This lid closes a small alcohol can and carries its wick under the hot end of a model engine. Heights are from the can's underside.
- The can is 45.3 mm inside and 17.5 mm high. Its edge turns out and down as a hook, 46.7 to 47.4 mm across, ending 16.0 mm up. The joint must be liquid-tight.
- Two cans stand with their centres 48.1 mm apart.
- The wick is flat cotton, 12 × 2 mm, doubled to 12 × 4 mm. Its short end bends over the lid's neck, on the filling side. It must stay at its set height yet still draw fuel.
- The can is refilled through a 5 mm bottle spout with the lid in place, and it must breathe.
- The engine's hot end is 41 mm up, and the wick's tip 36.5 mm.
- The lid may reach 70 °C. 40,000 a year.

The lid is drawn in three steps from 0.35 mm DC01 steel, tinned and lacquered. The openings are pierced after drawing, so they keep their shape.

A neck, 23 mm across, rises to 22 mm and leaves 14.5 mm of wick above it. Inside is a well, 17.6 mm across and about 2.7 mm deep, which serves as a funnel.

The well's floor has two openings. A slot of 3.4 × 11.6 mm squeezes the 4 mm wick by 15%, enough to hold it while the cotton still draws. Beside it, a round hole 6.4 mm across takes the 5 mm spout and leaves 0.7 mm all round for air. The wick's short end lies over this hole and is folded up to fill.

Left open, this hole would be unsafe. Alcohol vapour in the can is flammable at room temperature, and its flame can pass any gap over about 0.9 mm. The hole is therefore round, to suit a turned brass stopper, which the burner's designer is asked to add. The stopper is 5 mm long: a 3 mm plug, tapering from 6.5 to 6.2 mm so that it wedges tight in the hole, and a knob 3 mm wide and 2 mm high. A 0.5 mm vent runs through its whole length. It stands 3 mm above the well's floor, under the wick's short end. It is taken out only to fill a cold, unlit burner, and the burner must not be lit without it. Vapour could still catch fire at the vent, so this needs testing.

The rim rolls round the can's hook and up inside it, overlapping by 1.05 mm in a double seam. It is 48.1 mm across, so neighbouring burners just fit side by side.

CAD program (CadQuery, mm):

```python
"""Burner lid. Its rim is rolled round the cup's hook and up inside it."""

import cadquery as cq

CAN_D, CAN_H, TIN = 46, 17.5, 0.35
SEAM_H, SEAM_GAP, FOLD_R = 2.3, 0.1, 0.15  # double seam: the hooks overlap by 1.05, and sealing compound fills the gaps at their tips
PANEL_H, BEAD_D, STEP_D, STEP_H = 14.3, 40, 32, 15.5
NECK_D, NECK_H, WELL_D, WELL_H = 23, 22, 17.6, 19
WICK_X = -1.5
MOUTH, MOUTH_R = (3.4, 11.6), 0.5  # a slot in the well squeezes the doubled wick
FILLER_D, FILLER_X = 6.4, 4.4  # the round hole beside it fills the can; a tapered brass stopper with a 0.5 mm vent closes it


def turned(points):
    """A solid of revolution from (radius, height) corners; a third number rounds that corner."""
    flat = [p[:2] for p in points]
    section = cq.Sketch().polygon(flat + flat[:1])
    for p in points:
        if len(p) > 2:
            corner = cq.selectors.NearestToPointSelector((p[0], p[1], 0))
            section = section.reset().vertices(corner).fillet(p[2])
    return cq.Workplane("XZ").placeSketch(section.reset()).revolve(360, (0, 0, 0), (0, 1, 0))


def lid_face(skin):
    """The lid's underside (skin = 0) or top (skin = TIN), from the axis out to the seam."""
    well, neck, step, wall = WELL_D / 2 + TIN - skin, NECK_D / 2 - TIN + skin, STEP_D / 2 + 0.4 * skin, CAN_D / 2 - TIN - skin
    crest, hollow = 0.7 + skin, 1 - skin
    return [(0, WELL_H + skin), (well, WELL_H + skin, hollow), (well, NECK_H - TIN + skin, crest), (neck - 0.3, NECK_H - TIN + skin, crest), (neck + 0.3, STEP_H + skin, hollow),
            (step - 1, STEP_H + skin, crest), (step, PANEL_H + skin, hollow), (BEAD_D / 2 + 0.3 * skin, PANEL_H + skin, crest), (BEAD_D / 2 + 0.9 + 0.3 * skin, PANEL_H - 0.6 + skin, hollow),
            (wall, PANEL_H - 0.6 + skin, hollow), (wall, CAN_H + skin, FOLD_R + TIN + skin)]


def well_slots():
    floor = cq.Workplane("XY", origin=(0, 0, WELL_H - 2 * TIN))
    filler = floor.moveTo(FILLER_X, 0).circle(FILLER_D / 2).extrude(4 * TIN)
    mouth = floor.center(WICK_X, 0).rect(*MOUTH).extrude(4 * TIN).edges("|Z").fillet(MOUTH_R)
    return filler.union(mouth)


wall, rim, low, tip = CAN_D / 2, CAN_D / 2 + 3 * TIN, CAN_H + TIN - SEAM_H, CAN_H - TIN - SEAM_GAP
inner = [(rim - TIN, CAN_H, FOLD_R + TIN), (rim - TIN, low + TIN, FOLD_R), (wall + TIN, low + TIN, FOLD_R), (wall + TIN, tip)]
outer = [(rim, CAN_H + TIN, FOLD_R + 2 * TIN), (rim, low, FOLD_R + TIN), (wall, low, FOLD_R + TIN), (wall, tip)]

result = turned(lid_face(0) + inner + (lid_face(TIN) + outer)[::-1]).cut(well_slots())
```
